- What it does: holds a free-turning wooden grip on the crank arm of a hand-cranked automaton.
- Crank arm: 8 mm steel plate with a 12 mm hole. It may be heated for joining.
- Grip: 109 mm long, bore 10.5 mm, 24 mm outside at its ends. It needs 0.25 mm of play at each end, and must stand 10 mm clear of the arm for the knuckles.
- Retainer at the outer end: a 22 mm cap, 3.5 thick, with a countersunk M4 x 12 screw.
- Load: 100 N across the grip, at worst at its outer end.
- Handled daily, indoors.
- 12 a year.

Everything hangs on one bending load: 100 N at the grip's outer end, 109 mm from the shoulder, is 10.9 N m. On a 10 mm pin that is 111 MPa, less than half the yield of S235, so mild steel will do, and it welds well.

The piece is turned from one bar. A spigot of 11.94 mm slides into the arm's hole and runs through its full 8 mm, so the arm holds the spindle square while it is welded. Next comes a collar, 24 mm across and 10 long. It gives the knuckles their room, matches the grip's end and stops the grip. Turned in one with the pin, it cannot rattle.

The pin ends 109.5 mm beyond the collar, half a millimetre more than the grip's length. The cap therefore clamps on the steel, and the grip stays free. The end is tapped M4, 12 deep, for a screw that enters 8.5 mm. The spindle is blackened after welding.

The model, in build123d:

```python
"""Grip spindle."""

import math
from build123d import *

DOWN = (Align.CENTER, Align.CENTER, Align.MAX)


def tan(degrees):
    return math.tan(math.radians(degrees))


def aim(at, along):
    """The place of a screw, nail or pin that enters at a point and runs along a direction."""
    return Location(Plane(origin=at, z_dir=-Vector(along)))


CRANK_T = 8
CRANK_SPIGOTS = (17, 12)
FERRULE_D, FERRULE_L, SPINDLE_D = 24, 10, 10
GRIP_L = 109
GRIP_PLAY = 0.25
CAP_SCREW = (4, 12)
CAP_TAP = 12


def drill(bores):
    for at, along, d, depth, sink, pointed in bores:
        with Locations(aim(at, along)):
            Cylinder(d / 2, depth, align=DOWN, mode=Mode.SUBTRACT)
            if sink:
                Cone(0, sink / 2, sink / 2, align=DOWN, mode=Mode.SUBTRACT)
            if pointed:
                with Locations((0, 0, -depth)):
                    Cone(0, d / 2, d / 2 / tan(59), align=DOWN, mode=Mode.SUBTRACT)


def spigot(hole):
    """It slides into the crank arm before it is welded."""
    r = hole / 2 - 0.03
    return [(r - 0.5, -CRANK_T), (r, 0.5 - CRANK_T), (r, 0)]


SPINDLE_END = FERRULE_L + GRIP_L + 2 * GRIP_PLAY
SPINDLE_OUTLINE = [(0, -CRANK_T), *spigot(CRANK_SPIGOTS[1]), (FERRULE_D / 2, 0), (FERRULE_D / 2, FERRULE_L), (SPINDLE_D / 2, FERRULE_L), (SPINDLE_D / 2, SPINDLE_END - 0.5),
                   (SPINDLE_D / 2 - 0.5, SPINDLE_END), (CAP_SCREW[0] / 2, SPINDLE_END), (CAP_SCREW[0] / 2, SPINDLE_END - CAP_TAP), (0, SPINDLE_END - CAP_TAP)]
outline = SPINDLE_OUTLINE
bores = ()

with BuildPart() as part:
    with BuildSketch(Plane.XZ):
        with BuildLine():
            for a, b in zip(outline, outline[1:] + outline[:1]):
                RadiusArc(a[:2], b[:2], b[2]) if len(b) > 2 else Line(a[:2], b)
        make_face()
    revolve(axis=Axis.Z)
    drill(bores)

result = part.part
```
